The base of a four-pole surge protector is a stack of housing sections along a rail. This one stands between two poles and holds half of each.

Positions are in front of the rail's face, and above (+) or below (−) its centre line:
- pole pitch 17.8 mm, with like joints on both sides;
- rail 35 mm high, lips 1 or 1.5 mm thick;
- cartridge bays from +21.2 to −23.2 mm, floor at 13 mm; the cartridges' side walls reach 3 mm into the floor, and their blades, 6 mm wide and 1 mm thick, enter it at +6.5 and −19.6 mm, a signal pin at 0 and a coding key at −9 mm;
- places for terminals on both joint planes, screw axes at ±35.25 mm, heads 8 mm across;
- an earth bar, 1.2 mm thick, runs through from −21.4 to −9 mm, centred at 2.75 mm, and its sockets must pass during assembly;
- a 1.6 mm signal board runs through from +19.3 to +31 mm, just behind the rail's face, and the switches on its front, 6.5 mm deep and 5.8 mm high, must pass during assembly;
- in each pole a line strap, 8 mm wide and 1.2 mm thick, runs from the cartridge's socket to the upper terminal, and a signal lever hangs from a 2 mm axle at 7.7 mm, +31 mm;
- a rail latch, 8 mm wide, slides 3 mm down on one of the joint planes against a 4 mm spring, and its catch runs along the back of the base from −21 to −14.7 mm;
- four 3 mm rivets pass along the stack.

Poles differ by up to 400 V and see 6 kV impulses. Needed: 120,000 a year.

Two neighbouring poles have to be kept apart, so the section is built round a 1.2 mm web midway between them, with the rooms for terminals, conductors and levers open to either side. Splitting on the screw axes lets most of the shape release along the rail; the cartridge grooves and small bridges still need slides. PA6-GF30 V0 gives insulation, stiffness and flame resistance in these thin walls.

Besides the rivets, only the earth bar and the signal board cross the web. Their openings follow their outlines, with extra room in front of the bar for its sockets, and before and behind the board for its switches and their leads. The rail latch's catch passes behind the web, in a notch open to the rear.

One joint face has spigots and wall tongues, the other has matching recesses with 0.15 mm of side play, so sections stack in any number. The spigots are 4.5 mm long and surround three of the rivets, which lengthens the surface path from live parts to steel. A longer tongue, 6.3 mm, separates the line conductor from the signal switch.

CAD program (CadQuery, mm):

```python
"""Middle section.

x counts along the rail from the web's middle, y backwards from the rail's face, so that all in front of it
is negative, and z upwards from the rail's centre line. Outlines are (y, z) unless a plane is named.
"""

import math

import cadquery as cq

PITCH = 17.8
DRAFT = 0.6
HALF = PITCH / 2
TOP, BACK, FACE, RECESS, RIDGE, RIDGE_Y = 42.5, 5.5, -44, -42, 44.5, -6.2
RAIL, LIP, DEEP_LIP = 35.4 / 2, 1.2, 1.6  # recess and hook slot for TH35 rails 1 and 1.5 thick, IEC 60715
FLOOR, BAY_TOP, BAY_BOTTOM, MOUTH, PLAY = -13, 21.2, -23.2, 29.3, 0.2  # the cartridges' bay
WALL, RAIL_WALL = 1.2, -2
INNER = FLOOR + WALL
GROOVE_W, GROOVE_Y, GROOVE_Z, GROOVE_MOUTH = 1.2, -9.5, 15.6, 1.9  # takes the cartridges' side walls
RIVETS = [(-26.3, 26.2), (-3.3, 28.7), (-26.3, -26.3), (-7, -35.5)]
RIVET_D = 3
SPIGOT_D, SPIGOT_L, SEAM_PLAY, BOSS_D = 4.8, 4.5, 0.15, 6.6
SCREW_Z, ACCESS_D, WELL_D = 35.25, 7.5, 6.6
SCREW_L = 12.2
HEAD_D = 8
HEAD_H = 2.2
HEAD_Y = RECESS + 3.8  # the IEC 60529 finger enters the well by 2.2
STRAP_W = 8
STRAP_T = 1.2
STRAP_Z = 28.4
CAGE_T = 1.5
CAGE_W = 10.1
SHUTTER_L = 6
OPENING = 8.2
BRIDGE_Y, BRIDGE_W, BRIDGE_H = (-13.7, -12.4), 5.4, 1.2
TIP_Y = HEAD_Y + HEAD_H + SCREW_L
STRAP_Y, CAGE_Y, CAGE_DEPTH = TIP_Y + STRAP_T / 2, TIP_Y - PLAY - CAGE_T / 2, CAGE_T + PLAY + STRAP_T + OPENING
CHAMBER_Y, CHAMBER_Z = (HEAD_Y - PLAY, CAGE_Y + CAGE_DEPTH + CAGE_T / 2 + 0.1), (30.3, 40.2)
BLADE_X = (-3, 3)
LINE_Z = 6.5
EARTH_Z = -19.6
SOCKET_Y, RISER_Y, BAR_Z = -2.75, -10.15, (-21.4, -9)
LEG_PATH = [(RISER_Y, STRAP_Z), (STRAP_Y, STRAP_Z), (STRAP_Y, 40.9)]
STRAP_PATH = [(SOCKET_Y, LINE_Z - 4.7), (SOCKET_Y, LINE_Z + 4.5), (RISER_Y, LINE_Z + 4.5), *LEG_PATH]
LAP_T, LINER_Y, LINER_Z, RAIL_LAP_Z, BROW = 0.9, -11, (9.2, 26.3), (-3, 17), (-35.4, 39.45)
BARRIER_Y, BARRIER_Z, BARRIER_LAP = (-9.35, -8.4), (13, 27.5), 6.3  # between line strap and signal switch
PIN_X = (4.8, 6.3)
CODE_Z = -9
LATCH_SPRING = (0.6, 4, 11.5, 16.5, 12.8)
LATCH_W = 8
LUG_Z = (-28.5, -26)
GUIDE_Z = (-28, -24)
BOARD_Y = 1.2
BOARD_T = 1.6
PIVOT = (-7.7, 31)
AXLE_D = 2


def rect(u0, u1, v0, v1):
    return [(u0, v0), (u1, v0), (u1, v1), (u0, v1)]


def about(middle, size):
    return middle - size / 2, middle + size / 2


def flip(outline, way=-1):
    return [(u, way * v) for u, v in outline]


def inset(outline, distance):
    """Moves each side of an outline inwards, with sharp corners."""
    sides = list(zip(outline, outline[1:] + outline[:1]))
    turn = math.copysign(1, sum(u0 * v1 - u1 * v0 for (u0, v0), (u1, v1) in sides))
    normals = []
    for (u0, v0), (u1, v1) in sides:
        length = turn * math.hypot(u1 - u0, v1 - v0)
        normals.append(((v0 - v1) / length, (u1 - u0) / length))
    corners = []
    for i, (u, v) in enumerate(outline):
        (a, b), (c, d) = normals[i - 1], normals[i]
        move = distance / (1 + a * c + b * d)
        corners.append((u + move * (a + c), v + move * (b + d)))
    return corners


def prism(outline, start, end, taper=DRAFT, plane="YZ", play=0):
    """Extrudes an outline from start to end along the plane's normal; it narrows by the draft."""
    base = inset(outline, -play)
    tip = inset(base, abs(end - start) * math.tan(math.radians(taper)))
    frame = cq.Plane.named(plane)
    base = [frame.toWorldCoords((u, v, start)) for u, v in base]
    tip = [frame.toWorldCoords((u, v, end)) for u, v in tip]
    rings = [base, tip]
    rings += [[base[i - 1], base[i], tip[i], tip[i - 1]] for i in range(len(base))]
    faces = [cq.Face.makeFromWires(cq.Wire.makePolygon(ring, close=True)) for ring in rings]
    return cq.Workplane(obj=cq.Solid.makeSolid(cq.Shell.makeShell(faces)))


def rounds(places, d, start, end, taper=DRAFT):
    """Drafted bosses or holes along x."""
    length = abs(end - start)
    tip = d / 2 - length * math.tan(math.radians(taper))
    return cq.Workplane().newObject(
        [cq.Solid.makeCone(d / 2, tip, length, cq.Vector(start, y, z), cq.Vector(end - start, 0, 0)) for y, z in places]
    )


def half_pole(web):
    """The housing of half a pole: its web at x = 0, open at the terminals' middle."""
    outline = [(0, RAIL), (LIP - 0.1, RAIL), (DEEP_LIP, RAIL - 0.3), (DEEP_LIP + 0.1, 15.9), (3.5, 14.8), (BACK, 14.8),
               (BACK, 39.3), (RIDGE_Y, TOP), (RIDGE_Y, RIDGE), (-9.5, RIDGE), (-9.5, 43.5), (-8.8, 43.5), (-8.8, TOP),
               (-36.3, TOP), (-37, 41.5), (-39.5, 41.5), (-41, TOP), (-43.2, TOP), (FACE, 41.7),
               (FACE, MOUTH), (-30.6, 25.3), (-30.1, 22.8), (-27.6, BAY_TOP), (FLOOR, BAY_TOP),
               (FLOOR, BAY_BOTTOM), (-29.3, BAY_BOTTOM), (-29.6, -25.8), (-42, -MOUTH), (FACE, -MOUTH),
               (FACE, -41.7), (-43.2, -TOP), (BACK, -TOP), (BACK, -36), (LIP, -34.5),
               (LIP, GUIDE_Z[0]), (BACK, GUIDE_Z[0]), (BACK, GUIDE_Z[1]), (0.7, GUIDE_Z[1]), (0.7, -RAIL), (0, -RAIL)]
    (front, rear), (low, high) = CHAMBER_Y, CHAMBER_Z
    under, over = about(STRAP_Z, STRAP_T + 0.3)
    jaw, slot, ledges = TIP_Y + STRAP_T, CAGE_Y + CAGE_DEPTH + SHUTTER_L + 0.3, about(SCREW_Z, HEAD_D - 2)
    chamber = [(front, low), (front, ledges[0]), (RECESS + 1.3, ledges[0]), (RECESS + 1.3, ledges[1]), (front, ledges[1]), (front, BROW[1]),
               BROW, (BROW[0], high), (slot, high), (slot, 38.3), (rear, 38.3), (rear, under), (jaw - 0.1, under),
               (TIP_Y - PLAY, 29), (TIP_Y - PLAY, low)]
    terminal = [chamber, [(-32.5, 28.4), (-29.9, 28.4), (-29.9, 26.9), (-32.5, 27.5)]]
    signal_prop, earth_prop = ([(rear + WALL, 37.1), (rear + WALL, low), (BARRIER_Y[0], low), (BARRIER_Y[1], 29.4), (BARRIER_Y[1], end),
                                (BARRIER_Y[0], end), (BARRIER_Y[0], over), (INNER, over)] for end in (BARRIER_Z[0], 26))  # back the straps
    signal = [(INNER, -4), (RAIL_WALL, -4), (RAIL_WALL, 19.1), (4.3, 19.1), (4.3, 38.3), (RIDGE_Y, 41.2), (RIDGE_Y, 37.1), *signal_prop,
              (INNER, under), (LINER_Y, under - 0.7), (LINER_Y, LINER_Z[0]), (INNER, LINER_Z[0])]
    keeper = SOCKET_Y - STRAP_T / 2 - PLAY
    earth = [(INNER, -16.5), (keeper, -16.5), (keeper, -15.3), (INNER, -15.3), (INNER, -5.2), (RAIL_WALL, -5.2), (RAIL_WALL, -24.4),
             (-4.4, -24.4), (-4.4, -32.5), (-10, -32.5), (-10, -37.1), *flip(earth_prop)]
    seat, coil_room = LUG_Z[0] - LATCH_SPRING[-1], LATCH_SPRING[1] / 2 + PLAY
    latch = [(-3.3, -25.6), (0, -25.6), (0, -37.2), (4.5, -37.2), (4.5, seat), (-3.3, seat)]
    grip = STRAP_W / 2 + 0.15

    half = prism(outline, 0, HALF)
    for room in [*terminal, *map(flip, terminal), signal, earth, latch, rect(-22.8, FLOOR, BAY_TOP + WALL, under - WALL),
                 rect(-22.8, FLOOR, WALL - under, BAY_BOTTOM - WALL), rect(RIDGE_Y, -4.4, seat, -38.3), rect(2.7, 4.3, 16.3, 18),
                 rect(FACE + 1.4, front - WALL, -40.6, -30.6)]:
        half = half.cut(prism(room, HALF, web))
    ribs = [(rect(BROW[0], rear + 0.5, *about(way * (SCREW_Z + dz), 1)), (CAGE_W + CAGE_T) / 2 + PLAY) for way in (1, -1) for dz in (-3, 2.5)]
    ribs += [(rect(-3.7, 0.5, *about(z, 1)), coil_room + 0.1) for z in (-33, -39.3)]
    ribs += [(rect(keeper - WALL, RAIL_WALL + 0.5, LINE_Z - 6, LINE_Z - 3.2), 0)]
    for rib, free in ribs:  # guide cages, shutters and the latch spring, and hold the strap's end
        half = half.union(prism(rib, 0.3, HALF - free))
    half = half.cut(prism(rect(keeper, RAIL_WALL - 0.1, STRAP_PATH[0][1] - PLAY, LINE_Z), HALF, HALF - grip))
    half = half.union(prism(rect(FLOOR + 0.5, GROOVE_Y + 1.3, -GROOVE_Z - 1.2, GROOVE_Z + 1.2), 0.3, GROOVE_W + 1))
    half = half.cut(prism(rect(-GROOVE_Z, GROOVE_Z, -GROOVE_W, GROOVE_W), FLOOR - 0.1, GROOVE_Y, plane="ZX"))
    half = half.cut(prism([(-GROOVE_MOUTH, FLOOR), (GROOVE_MOUTH, FLOOR), (0, FLOOR + 2.2)], *about(0, 2 * GROOVE_Z - 0.1), 0, "XY"))
    half = half.union(rounds([RIVETS[1]], BOSS_D, 0.3, HALF))
    half = half.union(prism(rect(-10, -5.6, over + 0.1, PIVOT[1] + 2.1), 0.3, 3.2))  # bearing of the signal lever
    half = half.cut(rounds([PIVOT], AXLE_D + 0.25, 3.2, 1.3))
    for z, wide, deep in ((LINE_Z, 1.7, BLADE_X[1] + 0.3), (EARTH_Z, 1.7, BLADE_X[1] + 0.3), (0, 3.2, PIN_X[1] + 0.45), (CODE_Z, 2.7, 3.9)):
        half = half.cut(prism(rect(FLOOR - 1, INNER + 0.5, *about(z, wide)), HALF, HALF - deep))  # blades, pin, key
    half = half.cut(prism(rect(LIP - 0.1, 4.5, -TOP - 1, -RAIL - 1.5), HALF, HALF - LATCH_W / 2 - PLAY))  # latch guide
    half = half.cut(prism(rect(-1, 2, -38, LUG_Z[1]), HALF, HALF - coil_room))
    back = jaw + OPENING
    mouth = [(0, jaw - 0.1), (2.7, jaw), (2.75, jaw + 0.7), (OPENING / 2, jaw + 2), (OPENING / 2, back), (0, back + 0.1)]
    funnel = [(-1, -29.6), (1.2, -29.3), (4.55, -25), (4.55, back + 0.45), (-1, back + 0.55)]
    dent = [(0, -12.3), (3, -12.2), (3, -10.3), (0, -10.2)]  # the rear entry is shut: combs go into the wire mouth
    for way, face in ((1, RECESS), (-1, FACE)):
        half = half.cut(prism(flip(rect(rear - 0.5, INNER + 0.5, under + 0.03, over - 0.03), way), HALF, HALF - grip))  # strap slots
        half = half.cut(prism(flip(rect(*about(STRAP_Y, STRAP_T + 0.3), 39, 41.05), way), HALF, HALF - grip))
        for hollow, deep, slope in ((mouth, 3, 0), (funnel, 0.35, 50), (dent, 1, 0)):
            half = half.cut(prism([(HALF - x, y) for x, y in hollow], way * TOP, way * (TOP - deep), slope, "XY"))
        well = (
            cq.Workplane("XY", origin=(HALF, 0, way * SCREW_Z))
            .polyline([(0, FACE - 1), (ACCESS_D / 2, FACE - 1), (ACCESS_D / 2, face),
                       (WELL_D / 2, face + (ACCESS_D - WELL_D) / 2), (WELL_D / 2, HEAD_Y), (0, HEAD_Y)])
            .close()
            .revolve(360, (0, 0), (0, 1))
        )
        half = half.cut(well)
    half = half.union(prism(rect(*BRIDGE_Y, TOP - PLAY, TOP + BRIDGE_H), HALF - BRIDGE_W / 2, HALF))
    half = half.cut(prism([(-45, 28), (RECESS, 28), (RECESS, 40.3), (-40.4, 41.9), (-40.4, 43), (-45, 43)], HALF, HALF - 4.5))
    return half.cut(prism(rect(-10, -7.3, TOP - 0.2, RIDGE + 1), HALF, HALF - 4))  # notch in the ridge


section = half_pole(WALL / 2).mirror("YZ", union=True)
front, rear = BOARD_Y - 0.1, BOARD_Y + BOARD_T + 0.1
section = section.cut(prism([(-6.4, 19.2), (rear, 19.2), (rear, 20.6), (4.1, 20.6), (4.1, 24), (rear, 24), (rear, 31.15),
                             (front, 31.15), (front, 25.35), (-6.4, 25.35)], -1, 1, 0))  # passage of the board with its switches and their leads
low, high = about(EARTH_Z, 5.8)
section = section.cut(prism([(-11.5, low), (RAIL_WALL, low), (RAIL_WALL, BAR_Z[1] + PLAY), (-3.6, BAR_Z[1] + PLAY), (-3.6, high), (-7, high),
                             (-11.5, high - 0.8)], -1, 1, 0))  # passage of the earth bar with its sockets

# Spigots round the rivets and tongues in the walls cross each seam and lengthen the creepage
(low, high), (y, z), start, end = CHAMBER_Z, BROW, HEAD_Y - 2, TIP_Y - WALL
roof = [(start, z), (y, z), (y, high), (end, high), (end, high + LAP_T), (y - LAP_T, high + LAP_T), (y - LAP_T, z + LAP_T), (start, z + LAP_T)]
laps = [(lap, SPIGOT_L) for lap in (roof, rect(start, RIVETS[0][0] - 2, low - LAP_T, low), rect(LINER_Y - LAP_T, LINER_Y, *LINER_Z),
                                    rect(RAIL_WALL, RAIL_WALL + LAP_T, *RAIL_LAP_Z))] + [(rect(*BARRIER_Y, *BARRIER_Z), BARRIER_LAP)]
section = section.union(rounds(RIVETS[:3], SPIGOT_D, HALF, HALF + SPIGOT_L))
for lap, length in laps:
    section = section.union(prism(lap, HALF, HALF + length))
section = section.cut(rounds(RIVETS[:3], SPIGOT_D + 2 * SEAM_PLAY, -HALF, SPIGOT_L + PLAY - HALF))
for lap, length in laps:
    section = section.cut(prism(lap, -HALF, length + PLAY - HALF, play=SEAM_PLAY))
section = section.cut(rounds(RIVETS, RIVET_D + 0.1, HALF + SPIGOT_L, -HALF, -DRAFT))

result = section
```
